A floor machine of 450 kg stands on four levelling feet. This part gives one foot its hold under the welded S235 frame.

Take the foot's upright axis as datum. Over it lies the flat underside of the base rail, a 50 mm square tube with 4 mm walls. The rail reaches 35 mm outward and 15 mm inward from the axis, and ends 15 mm from it lengthwise. An 18 mm hole in the rail lets the foot's stud pass up. The stud is M16 with 2 mm pitch, and a nut on it locks from below.

The cabinet's floor sheet lies under the same rail. It begins 22 mm from the axis, on the side away from the rail's end.

A cross rail of the same tube butts on the base rail's inner face near each foot, with its underside at the same level. At the two rear feet its side is flush with the base rail's end. At the two front feet it begins 5 mm from the axis, on the side away from that end.

On an uneven floor two feet may carry everything: 450 × 9.81 / 2 = 2,200 N each. The machine stands indoors. We need 480 a year, four for each machine.

A 4 mm tube wall would hold only two turns of the M16 stud's thread. A block 16 mm thick holds eight, one stud diameter, so the foot's 2,200 N goes into a full thread.

The block is S235 like the frame, because it is welded to the rail. It is sawn from flat bar, then drilled and tapped, which needs no milling.

- **30 mm along the rail:** it ends flush with the rail, leaves 7 mm of steel on each side of the thread, and stays 7 mm from the floor sheet.
- **60 mm across:** it stops 5 mm short of the rail's outer face and stands 15 mm out beyond the inner one. Both ends so leave room for a weld. At the front feet 20 mm of the inner end's 30 mm width stays clear of the cross rail, for a weld on top against the base rail. At the rear feet the cross rail covers that end, which is welded from below to the cross rail's underside.
- **Hole in the middle:** the welder can't put the plate in the wrong way round.

It is powder-coated with the frame after welding, with the thread masked.

CAD program (CadQuery, mm):

```python
"""Foot plate."""

import cadquery as cq

FOOT_PLATE = 16

result = (
    cq.Workplane("XY")
    .rect(60, 30)
    .extrude(FOOT_PLATE)
    .faces(">Z")
    .workplane()
    .hole(16)  # M16
)
```
